- One sits at each end of a servo motor's rotor core. It supplies metal to drill away when the rotor is balanced, and stops the magnets endways.
- Shaft: steel seat of 22.03 mm diameter. The ring must stay tight up to 120 °C.
- Rotor core: 37.5 mm diameter, flat end face against the ring.
- Magnets: glued round the core, from 18.75 to 22.25 mm radius; their ends rest on the ring and are glued to it.
- The ring must not short-circuit the magnets' field.
- On the other face a shaft collar of 26 mm diameter touches the front ring.
- Stator: end insulators with a 46.6 mm bore surround it.
- 2,500 rpm.
- 40,000 a year.

Steel touching the magnet ends would lead part of their field round the gap, so the ring is aluminium 6061-T6. It is turned from tube, which wastes little in the bore.

Aluminium grows faster than the shaft: about 0.027 mm more on 22 mm over 100 K. I bore the ring to 21.98 mm, 0.05 mm tight, so nearly half the grip is left at 120 °C.

The outside is 42 mm. That covers 2.25 mm of the magnets' 3.5 mm thickness, enough to stop them, and clears the insulators by 2.3 mm.

A width of 4 mm leaves depth for drilling. A 4 mm hole at 17 mm radius, 2.5 mm deep at full width and 3.7 mm at the drill's point, removes 0.10 g, or 1.7 g mm, and stops 0.3 mm short of the core. That is a fine step for balancing, and the radius lies outside the shaft collar. Chamfers of 0.3 mm help the ring on to its seat.

The model, in CadQuery:

```python
"""Balance ring."""

import cadquery as cq

BALANCE_RING = (42, 4)
RING_CHAMFER = 0.3
CORE_SEAT = 22
CORE_FIT = 0.03  # the shaft's seat is this much over CORE_SEAT
RING_FIT = 0.05  # aluminium on steel: half is left at 120 C
BALANCE_BORE = CORE_SEAT + CORE_FIT - RING_FIT

result = (
    cq.Workplane("XY")
    .circle(BALANCE_RING[0] / 2)
    .circle(BALANCE_BORE / 2)
    .extrude(BALANCE_RING[1])
    .edges("%CIRCLE")
    .chamfer(RING_CHAMFER)
)
```
